Inside the screen head of a telehealth cart, one piece must carry everything and hang it on the tilt bearings. Positions are from the screen's centre. Two bearing blocks, 9 mm thick and 70 mm high, stand behind it at 60.5 mm to each side. Only the right one, seen from behind, carries the tilt drive. Each has M4 threads at heights of 65 and 7 mm, and 4 mm pins at 56 and 16 mm. The two bearings must stay in line. The display has four M4 bosses at ±115, ±105 mm. The front frame has six screw bosses at ±173 mm, at heights of −110, 0 and 110. Three circuit boards of 146 × 102, 66 × 98 and 44 × 54 mm go behind, and four speakers go in front along the lower edge. The space inside the shells is 369 mm wide and 187 mm deep below the centre, and a camera bay starts 147 mm above. The rear shells are held by M4 screws at ±145 mm, at heights of −110 and 115, and the cameras' shelf by two more at ±20 mm, at 124. Each board has its holes 4 mm in from its corners, and each speaker has two M2.5 threads 44 mm apart. The head weighs 5 kg. Before the drives slip, a hand can press a side edge with 27 N, or the chin, 190 mm below the centre, with 43 N. Plan for 1,000 a year.

All the neighbours bolt to one plane, so a flat plate is enough and no bend can spoil the bearings' alignment. It is laser-cut from 2.5 mm 5052-H32 sheet, 363 mm wide, and follows the head's outline down to the chin.

- **Bearing blocks:** each pair of pins gets one reamed hole of 4.02 mm and one upright slot, 5 mm long. The holes place the blocks and the slots keep them square, without fighting over the pins' spacing. Holes and slots are finished on the mill, because laser edges are too rough for a pin fit.
- **Display:** it screws straight to the plate, so the plastic front carries none of its weight.
- **Boards:** twelve holes take pressed-in standoffs. Six more take clinch nuts, so a screwdriver is needed from one side only.
- **Cables:** a 20 mm hole passes the display's lead.
- **Strength:** 27 N at the edge, 122 mm from a block, gives 3.3 N m. Over the block's 70 mm height alone that is 45 MPa. The chin is worse: 43 N, 191 mm below the blocks, gives 8.2 N m, and only the block with the tilt drive resists it. Over 65 mm of plate, which is that block and 28 mm to each side of it, that is 121 MPa. The sheet yields at 160 MPa or more, so it holds.

The model, in build123d:

```python
"""Head chassis. x runs across and y up from the screen's centre, seen from behind; z runs to the rear from the plate's front face, which lies 20 mm behind the front of the glass."""

from typing import NamedTuple
from build123d import *

PIVOT_UP = 36
BARREL_ENDS = (-30, 27)
HEAD_W, HEAD_TOP, HEAD_CHIN, HEAD_JAW, HEAD_R = 375, 157, -190, -146, 27  # from the middle of the glass
DECK_TOP = 146
DECK_UNDER = 140
DECK_WAYS = [(72, 112, 36), (72, -112, 36), (-232, 0, 24), (92, -66, 30)]  # cable holes in the cart's base, not in this plate: x, y and size
BACK_WALL = 5
GOOSE_WALL = 2.5
GEAR_W = 8
MOUNT_T = 9
GEAR_GAP = 10.8
PLATE_T = 2.5
LINING_T = 1
PLATE_Z = 6.7  # this, WHEEL_Z and CLUTCH_H are heights in the tilt drive's slip clutch, from the face on which its flange stands
WHEEL_Z = PLATE_Z + PLATE_T + LINING_T
CLUTCH_H = round(WHEEL_Z + GEAR_W + GEAR_GAP)
PIN_D = 4
PIN_FIT = 0.02
DOWEL_WAY, DOWEL_SLOT_L = PIN_D + PIN_FIT, 5  # of each pair of dowels, one slips into a hole and one into a slot
CHEEK_IN = BARREL_ENDS[1] + CLUTCH_H
CHEEK_BOLT = 29
CHEEK_PIN = 20
LCD_BOLTS = [(x, y) for x in (-115, 115) for y in (-105, 105)]
CHASSIS_T, CHASSIS_INSET = 2.5, 6
BEZEL_POSTS = [(x, y) for x in (-173, 173) for y in (-110, 0, 110)]
SHELL_WELLS = [(x, y) for x in (-145, 145) for y in (-110, 115)]
SPEAKERS = [(x, -153) for x in (-90, -30, 30, 90)]
SPEAKER_BOLT = 22
COMPUTER_AT = (0, -78)
COMPUTER_SIZE = (146, 102)
MOTION_AT, MOTION_SIZE = (128, -50), (66, 98)
AMP_AT, AMP_SIZE = (-125, -55), (44, 54)
SHELF_Y = 147
SHELF_BOLTS = [(-20, 124), (20, 124)]
GROMMETS = {  # hole, wall, bore and lip
    "Mains grommet": (DECK_WAYS[3][2], DECK_TOP - DECK_UNDER, 7, 1.5), "Deck grommet": (DECK_WAYS[0][2], DECK_TOP - DECK_UNDER, 29, 1.5),
    "Switch grommet": (DECK_WAYS[2][2], DECK_TOP - DECK_UNDER, 17, 1.5), "Column grommet": (22, BACK_WALL, 17, 1.2), "Thin grommet": (20, GOOSE_WALL, 16.5, 0.8),
}
UP, DOWN = (0, 0, 1), (0, 0, -1)
CLEAR = {2: 2.4, 2.5: 2.9, 3: 3.4, 4: 4.5, 5: 5.5, 6: 6.6, 8: 9}


class Bore(NamedTuple):
    """A drilled hole: its mouth, direction, drill and depth; tap and thread depth, countersink, counterbore (diameter, depth), or reamer, if any."""

    at: tuple
    along: tuple
    d: float
    depth: float
    tap: float = 0
    thread: float = 0
    sink: float = 0
    counter: tuple = ()
    ream: bool = False
    blind: bool = False


def drill(bores):
    """Takes the bores out of the part that is being built."""
    cutters = []
    for b in bores:
        mouth = Plane(b.at, z_dir=b.along)
        steps = [(b.d, b.depth), (b.tap, b.thread), b.counter or (0, 0)]
        cutters += [Solid.make_cylinder(d / 2, depth, mouth) for d, depth in steps if d]
        if b.sink:
            cutters.append(Solid.make_cone(b.sink / 2, 0, b.sink / 2, mouth))
    add(cutters, mode=Mode.SUBTRACT)


def corners(at, size, inset):
    return [(at[0] + i * (size[0] / 2 - inset), at[1] + j * (size[1] / 2 - inset)) for i in (-1, 1) for j in (-1, 1)]


def head_outline(inset=0.0):
    """The head from behind: x across, y up from the middle of the glass."""
    w = HEAD_W / 2
    with BuildSketch() as head:
        with BuildLine():
            Polyline((w, HEAD_JAW), (w, HEAD_TOP), (-w, HEAD_TOP), (-w, HEAD_JAW))
            ThreePointArc((-w, HEAD_JAW), (0, HEAD_CHIN), (w, HEAD_JAW))
        make_face()
        fillet(head.vertices(), HEAD_R)
        if inset:
            offset(amount=-inset)
    return head.sketch


CHEEK_BOLTS, CHEEK_PINS = ([(side * (CHEEK_IN + MOUNT_T / 2), PIVOT_UP + y) for side in (1, -1) for y in (half, -half)] for half in (CHEEK_BOLT, CHEEK_PIN))
CHASSIS_BORES = [Bore((*p, CHASSIS_T), DOWN, DOWEL_WAY, CHASSIS_T, ream=True) for p in CHEEK_PINS[::2]]  # these dowels keep the tilt bearings in line
SPEAKER_BOLTS = [(x + dx, y) for x, y in SPEAKERS for dx in (SPEAKER_BOLT, -SPEAKER_BOLT)]
BOARD_POSTS = corners(COMPUTER_AT, COMPUTER_SIZE, 4) + corners(MOTION_AT, MOTION_SIZE, 4) + corners(AMP_AT, AMP_SIZE, 4)
LCD_WAY = (-100, -5)  # the display's cable passes the chassis here


def chassis_outline():
    with BuildSketch() as plate:
        add(head_outline(CHASSIS_INSET))
        split(bisect_by=Plane.XZ.offset(-SHELF_Y + 6))
        holes = [(BEZEL_POSTS, 4), (CHEEK_BOLTS + LCD_BOLTS, CLEAR[4]), (SPEAKER_BOLTS, CLEAR[2.5]), (SPEAKERS, 10), ([LCD_WAY], GROMMETS["Thin grommet"][0]), (BOARD_POSTS, 4.2), (SHELL_WELLS + SHELF_BOLTS, 5.4)]  # the last two take clinch standoffs and nuts
        for points, d in holes:
            with Locations(points):
                Circle(d / 2, mode=Mode.SUBTRACT)
    return plate.sketch


def chassis_slots():
    with BuildSketch() as slots:
        with Locations(CHEEK_PINS[1::2]):
            SlotOverall(DOWEL_SLOT_L, DOWEL_WAY, rotation=90)
    return slots.sketch


with BuildPart() as chassis:
    extrude(chassis_outline(), CHASSIS_T, dir=UP)
    extrude(chassis_slots(), CHASSIS_T, dir=UP, mode=Mode.SUBTRACT)
    drill(CHASSIS_BORES)

result = chassis.part
```
